Seal needed: a plastic elbow leads a 4.5 mm encoder cable out of a motor's cover, and water must get in neither under the elbow nor along the cable. IP65, 20,000 a year.

Origin: the cable hole's centre on the flat metal seat, with y along the outgoing cable and z off the seat. Three stops, 4.6 across, at (6.8, -9), (7.3, 11) and (-7.3, 11), hold the elbow's underside at z 0.8.

The elbow's inner room is 7.8 wide in y. It is rounded toward -x about the origin and ends at x 7.7. Its outer wall is 11 wide and ends at x 9.3. The spout is 10 wide and reaches y 15.7.

The cable runs at z 4. From y 9.9 to 14.5 the spout has a pocket around it, open toward the seat, 7.2 wide, with a round roof centred on the cable. The elbow goes down over the finished cable.

Two separate seals would leave a joint exactly where pad and cable bush meet. I make them one EPDM moulding, so the same screws squeeze both.

The pad is 1 mm thick and is drawn to 0.8 by the elbow's stops, a fifth of its height. It follows the elbow's wall with 0.5 mm to spare outside, and is open over the inner room, so the seal is about 2 mm wide beside it. Small bites beside the spout clear two of the stops.

The bush rises from the pad at y 10.45 and is 3.5 mm long, 7.5 wide, with the same round roof as its pocket. Its bore is 4.1 mm. Free, its wall is 1.7 mm; between the 4.5 cable and the 7.2 pocket it has 1.35, again a fifth less. Rubber doesn't shrink in volume, so it needs room to bulge into. Draft aside, the pocket has 153 mm³ of room around the cable, down to the seat. A 4 mm bush, with 0.3 mm free at each end, would bring 159 together with the pad under it, and the surplus 6 mm³ would have to squeeze out under the cable, against the screws. At 3.5 mm, bush and pad bring 143 mm³, and 0.55 mm is free at each end.

CAD program (FreeCAD, mm):

```python
"""Elbow pad. Pad and cable bush are one moulding, so the elbow's screws squeeze one seal without a joint."""

import math
import FreeCAD as App
import Part
from FreeCAD import Vector

SEAL_T = 1  # gasket and pads, free
DRAFT = 1  # mouldings
STOP_D = 4.6
ELBOW_W = 11
ELBOW_L = 9.3
ELBOW_RIM = 0.5
ELBOW_EARS = [(6.8, -9), (7.3, 11), (-7.3, 11)]  # one on the near side, two beside the spout
ELBOW_WALL = 1.6
SPOUT_W = 10
SPOUT_AXIS = 4
SPOUT_RIB = 1.2
FERRULE_L = 3
FERRULE_PLAY = 0.1
BUSH_W, BUSH_BORE, BUSH_L = 7.5, 4.1, 3.5  # free
BUSH_PLAY = 0.55  # at each end, for the squeezed bush to bulge into
FERRULE_Y = ELBOW_W / 2 + FERRULE_PLAY
BUSH_Y = FERRULE_Y + FERRULE_L + FERRULE_PLAY + SPOUT_RIB + BUSH_PLAY
SPOUT_L = BUSH_Y + BUSH_L + BUSH_PLAY + SPOUT_RIB


def tan(degrees):
    return math.tan(math.radians(degrees))


def hood_plan(width, length):
    """Round at the rear, square at the front."""
    r = width / 2
    front = Part.makePolygon([Vector(0, -r, 0), Vector(length, -r, 0), Vector(length, r, 0), Vector(0, r, 0)])
    rear = Part.Arc(Vector(0, r, 0), Vector(-r, 0, 0), Vector(0, -r, 0)).toShape()
    return Part.Face(Part.Wire([front, rear]))


def elbow_plate(thickness):
    hood = hood_plan(ELBOW_W + 2 * ELBOW_RIM, ELBOW_L + ELBOW_RIM).extrude(Vector(0, 0, thickness))
    width = SPOUT_W + 2 * ELBOW_RIM
    spout = Part.makeBox(width, SPOUT_L + ELBOW_RIM, thickness, Vector(-width / 2, 0, 0))
    return hood.fuse(spout).removeSplitter()


def vault(width, height, start, end, z):
    """An arch along y, from start to end, with drafted ends."""
    # Across x: drafted walls under a round roof
    r = width / 2
    foot = r + (height - r - z) * tan(DRAFT)
    walls = Part.makePolygon([
        Vector(-r, start, height - r),
        Vector(-foot, start, z),
        Vector(foot, start, z),
        Vector(r, start, height - r),
    ])
    roof = Part.Arc(Vector(r, start, height - r), Vector(0, start, height), Vector(-r, start, height - r)).toShape()
    arch = Part.Face(Part.Wire([walls, roof])).extrude(Vector(0, end - start, 0))

    lean = (height + 1 - z) * tan(DRAFT)
    flank = Part.makePolygon([
        Vector(-width, start, z),
        Vector(-width, end, z),
        Vector(-width, end - lean, height + 1),
        Vector(-width, start + lean, height + 1),
        Vector(-width, start, z),
    ])
    return arch.common(Part.Face(flank).extrude(Vector(2 * width, 0, 0)))


pad = elbow_plate(SEAL_T)
pad = pad.cut(hood_plan(ELBOW_W - 2 * ELBOW_WALL, ELBOW_L - ELBOW_WALL).extrude(Vector(0, 0, SEAL_T)))
for x, y in ELBOW_EARS:
    pad = pad.cut(Part.makeCylinder(STOP_D / 2 + 0.05, SEAL_T, Vector(x, y, 0)))
pad = pad.fuse(vault(BUSH_W, SPOUT_AXIS + BUSH_W / 2, BUSH_Y, BUSH_Y + BUSH_L, SEAL_T))
pad = pad.cut(Part.makeCylinder(BUSH_BORE / 2, BUSH_L, Vector(0, BUSH_Y, SPOUT_AXIS), Vector(0, 1, 0)))

result = pad.removeSplitter()
Part.show(result)
```
